Motor cables pass through the cast walls of a robot arm in five places, three in iron and two in aluminium. Rubber grommets grip them there, but a grommet needs a smooth edge and a fixed wall length, which the castings don't offer. Design one lining for all five holes.

- Holes: 44 mm, machined, through walls 7 to 15 mm thick, each with a flat round it at least 56 mm wide.
- Grommet: made for a 40 mm hole; its rear lip snaps behind an edge 13 mm from the front, and its front lip lies in a flared mouth.
- The lining has to stay put when moving cables tug at the grommet, and can't be reached from behind in every place.
- Oil mist and splashes.
- Five in each robot, 1,500 a year.

With no access from behind, a nut or circlip is out, so the bush is pressed in from the front. It is turned from aluminium tube, which suits both iron and aluminium walls and leaves a smooth bore.

The stem is 44.08 mm for the 44 mm hole. Its first 2 mm taper down so that it starts straight. A collar of 52 mm, 3 thick, stops it on the machined flat and takes the push of the press.

The stem is 10 mm long. With the collar this gives the 13 mm that the grommet needs, whatever the wall behind; in the thinnest wall it stands 3 mm through. The bore is 40 mm, which leaves a 2 mm wall. Its mouth flares by 2 mm a side to seat the front lip, and the rear edge has a 0.5 mm chamfer so that it doesn't cut the rubber.

CAD program (CadQuery, mm):

```python
"""Cable bush."""

import cadquery as cq

LEAD = 0.5  # lead-in chamfer
BUSH_D, BUSH_BORE, BUSH_COLLAR, BUSH_L = 44, 40, 52, 10

C = LEAD

BUSH_T, PRESS = 3, 0.08
outside = [
    (BUSH_D / 2 - C, -BUSH_L),
    ((BUSH_D + PRESS) / 2, -BUSH_L + 2),
    ((BUSH_D + PRESS) / 2, 0),
    (BUSH_COLLAR / 2, 0),
    (BUSH_COLLAR / 2, BUSH_T - 1),
    (BUSH_COLLAR / 2 - 1, BUSH_T),
]
bore = [
    (BUSH_BORE / 2 + C, -BUSH_L),
    (BUSH_BORE / 2, -BUSH_L + C),
    (BUSH_BORE / 2, BUSH_T - 2),
    (BUSH_BORE / 2 + 2, BUSH_T),
]

bush = (
    cq.Workplane("XZ")
    .polyline(outside + bore[::-1])
    .close()
    .revolve(360, (0, 0, 0), (0, 1, 0))
)

result = bush
```
